A six-sided control box stands on a flat base, and this is one of its three short walls. The outer face is 360 mm from the box's middle. The long panels beside it turn away by 60°, with inner faces 303 mm from the middle. Each is fixed from outside by an M5 screw, 65 mm above the base and 15 mm from the corner, where no hand reaches behind. The lid's edge hangs 110 mm above the base. Six cables enter through a rubber grommet for a 40 mm hole, centred 31 mm up. The base has two M5 threads for this wall, 200 mm apart and 17 mm in from its outer face. The base is earthed, and the wall must be too, since mains wiring lies behind it. The wall takes only handling loads, in a dry hall. Build 120 a year.

One piece of 2 mm DC01 sheet can be the wall, its foot and both corner joints. The foot turns 28 mm inward and has two 6 mm holes, 200 mm apart, for screws into the base. At each end a 30 mm tab bends by 60° and lies behind the neighbouring long panel. Each tab has a 6.4 mm hole for a pressed-in M5 nut, since nobody can hold a loose one there.

The foot is only 240 mm wide, about 20 mm short of the tabs' bends at each end. The bends therefore never meet, and the foot can be formed first and the tabs after it. The wall stops 0.6 mm under the lid's edge, room enough for the coat. Laser cutting and a press brake need no tooling of their own for 120 a year; black paint finishes it. Under the head of each foot screw a serrated washer bites through the paint and earths the wall through the base.

CAD program (CadQuery, mm):

```python
"""End wall: x runs along it from its middle, y up from the top of the base, z outward from its inner face, which is 358 mm from the box's middle.

The constants ending in _Z count from the underside of the base, which is 15 mm thick.
"""

import math
import cadquery as cq

BASE_T = 15
SHEET, BEND_R = 2, 2
BOX_LONG, BOX_SHORT = 305, 360  # walls, from the middle
EAVE_Z = 125
PANEL_GAP = 0.6
TAB_L, TAB_SCREW_X, TAB_SCREW_Z = 30, 226, 80
WALL_FOOT, WALL_FOOT_W, WALL_SCREW_IN, WALL_SCREW_PITCH = 28, 240, 17, 200
GROMMET_HOLE, GROMMET_Z = 40, 46
CLINCH = {4: (5.4, 7.9), 5: (6.4, 8.7)}


def sin(angle):
    return math.sin(math.radians(angle))


def cos(angle):
    return math.cos(math.radians(angle))


def tan(angle):
    return math.tan(math.radians(angle))


def setback(angle):
    return (BEND_R + SHEET) * tan(angle / 2)


def half_side(own, neighbour):
    """Half the length of a hexagon's side, from its own and its neighbours' distances to the middle."""
    return (neighbour - own * cos(60)) / sin(60)


def on_bend(edge, radius, angle, beyond=0):
    """A profile point on the bend at this edge of the wall, or beyond it along the flange; the angle counts from +z."""
    return edge + radius * sin(angle) + beyond * cos(angle), -BEND_R + radius * cos(angle) - beyond * abs(sin(angle))


half = half_side(BOX_SHORT, BOX_LONG - SHEET) - setback(60)
low, high = setback(90), EAVE_Z - BASE_T - PANEL_GAP
along = half_side(BOX_LONG - SHEET, BOX_SHORT) - setback(60) - TAB_SCREW_X
inner, outer = BEND_R, BEND_R + SHEET

# Half of the wall with its tab
wall = (
    cq.Workplane("XZ", origin=(0, high, 0))
    .moveTo(0, SHEET)
    .lineTo(half, SHEET)
    .threePointArc(on_bend(half, outer, 30), on_bend(half, outer, 60))
    .lineTo(*on_bend(half, outer, 60, TAB_L))
    .lineTo(*on_bend(half, inner, 60, TAB_L))
    .lineTo(*on_bend(half, inner, 60))
    .threePointArc(on_bend(half, inner, 30), (half, 0))
    .lineTo(0, 0)
    .close()
    .extrude(high - low)
)

screw_x, screw_z = on_bend(half, inner, 60, along)
tab_plane = cq.Plane(origin=(screw_x, TAB_SCREW_Z - BASE_T, screw_z), xDir=(0, 1, 0), normal=(sin(60), 0, cos(60)))
wall = wall.cut(cq.Workplane(tab_plane).circle(CLINCH[5][0] / 2).extrude(2 * SHEET, both=True))
wall = wall.mirror("YZ", union=True)

# Foot, folded inward
foot_end = -BEND_R - (WALL_FOOT - low)
foot = (
    cq.Workplane("YZ")
    .moveTo(low, SHEET)
    .threePointArc(on_bend(low, outer, -45), (0, -BEND_R))
    .lineTo(0, foot_end)
    .lineTo(SHEET, foot_end)
    .lineTo(SHEET, -BEND_R)
    .threePointArc(on_bend(low, inner, -45), (low, 0))
    .close()
    .extrude(WALL_FOOT_W / 2, both=True)
)
foot_screws = (
    cq.Workplane("XZ")
    .pushPoints([(k * WALL_SCREW_PITCH / 2, -BEND_R - (WALL_SCREW_IN - low)) for k in (-1, 1)])
    .circle(6 / 2)
    .extrude(2 * SHEET, both=True)
)

grommet = (
    cq.Workplane("XY")
    .center(0, GROMMET_Z - BASE_T)
    .circle(GROMMET_HOLE / 2)
    .extrude(2 * SHEET, both=True)
)

result = wall.union(foot.cut(foot_screws)).cut(grommet)
```
